- Joins the pull rod of a spring balancer to a robot's arm.
- Datum: outer face of the arm's fork, depth inward.
- Lugs: one Ø25 bore through both, depth 0 to 99.5 and 140.5 to 236.
- Rod eye between them: spherical roller bearing, 25 bore, 23 wide, centred at depth 120.
- Load: a steady pull of up to 21.9 kN that never reverses, while the joint rocks through about 171°.
- With the arm upright the springs still pull 11.3 kN. Four M12 jack screws in the balancer take this off the pin before it goes in or out.
- The bearing cannot be backed up inside the fork, so no hammer or press may be used, in or out.
- A fixed plate stands 15 mm outside the datum face. A Ø66 hole in it lines up with the pin when the arm is upright.
- It must neither turn nor wander out.
- Greased; 1,500 a year.

A pin that goes in by hand needs one diameter and a little play. It is ground to 24.985 mm, 0.015 under the bores. The pull never reverses, so this play does not knock.

It is turned from 42CrMo4 and hardened to 45 HRC, because the bearing's ring rocks on it. Shear is 21,900 / (2 x 491) = 22 MPa. With the lugs bearing 5 mm inside their edges, bending is 10,950 x 19.75 / 1,534 = 141 MPa. Both are low for this steel.

The shank is 234 mm long and ends 2 mm short of the far face. A Ø48 head, 5 mm thick, takes two M5 screws 18 mm off centre; they stop turning and wandering. Head and screws stand 10 mm high, inside the 15 mm, and the head passes the Ø66 hole. An M10 thread in its middle takes a puller. It is used only with the arm upright and the jack screws holding the springs, or the rod leaps back as the pin comes free.

No grinding wheel reaches into a sharp corner under the head. A wheel with its edge worn to a 0.5 mm radius would leave a fillet there, and with 0.0075 mm of play all round, the head would stop 0.4 mm off the lug. So the shank has a relief groove right under the head, 2.5 mm wide and 0.3 mm deep, for the wheel to run out in. The groove's own corners are turned to a radius of 0.2 mm, which stays clear of the bore's edge.

The model, in CadQuery:

```python
"""Crank pin. z = 0 is the fork's outer face, and depth runs toward -z; the head stands on +z.
FORK_OUT and FORK_IN are the fork's two outer faces as the robot's own frame counts them; only their distance is used."""

import cadquery as cq

PITCH = {4: 0.7, 5: 0.8, 6: 1, 8: 1.25, 10: 1.5, 12: 1.75, 16: 2, 20: 2.5}  # ISO 261
CLEARANCE = {4: 4.5, 5: 5.5, 6: 6.6, 8: 9, 10: 11, 12: 13.5, 16: 17.5, 20: 22}  # ISO 273
LEAD_IN = 0.8  # chamfer at the mouth of a seat and on turned edges
SLIDE = 0.015  # the pin is so much under its bores
DRILL_POINT = 0.3  # height of a 118 degree point, in diameters


def tapped(size, thread, run_out=3):
    """A blind hole is drilled run_out pitches deeper than its thread."""
    pitch = PITCH[size]
    d = round(size - pitch + 0.01, 1)
    depth = thread + run_out * pitch
    return (
        cq.Workplane("XZ")
        .polyline([
            (0, 0),
            (size / 2, 0),
            (size / 2, -thread),
            (d / 2, -thread),
            (d / 2, -depth),
            (0, -depth - DRILL_POINT * d),
        ])
        .close()
        .revolve(360, (0, 0), (0, 1))
    )


FORK_OUT = -280
FORK_IN = -44
PIN_D = 25
PIN_BOLTS = [(18, 0), (-18, 0)]
PIN_SEAT, PIN_HEAD = PIN_D - SLIDE, 5  # g6, hardened and greased: it slides by hand through both lugs and the eye's bearing, whose ring only rocks, under a pull that never reverses
PIN_RELIEF = (2.5, 0.3)  # width and depth of the groove under the head, where the grinding wheel runs out; its corners, drawn sharp, are turned to a radius of 0.2

seat = (
    cq.Workplane("XY", origin=(0, 0, FORK_OUT - FORK_IN + 2))
    .circle(PIN_SEAT / 2)
    .extrude(FORK_IN - FORK_OUT - 2 - PIN_RELIEF[0])
    .faces("<Z")
    .chamfer(LEAD_IN)
)
relief = cq.Workplane("XY").circle(PIN_SEAT / 2 - PIN_RELIEF[1]).extrude(-PIN_RELIEF[0])
head = cq.Workplane("XY").circle(48 / 2).extrude(PIN_HEAD).edges("%CIRCLE").chamfer(LEAD_IN)

result = (
    head.union(relief)
    .union(seat)
    .faces(">Z")
    .workplane(origin=(0, 0, PIN_HEAD))
    .pushPoints(PIN_BOLTS)
    .hole(CLEARANCE[5], PIN_HEAD)
    .cut(tapped(10, 16).translate((0, 0, PIN_HEAD)))  # the thread takes a puller
)
```
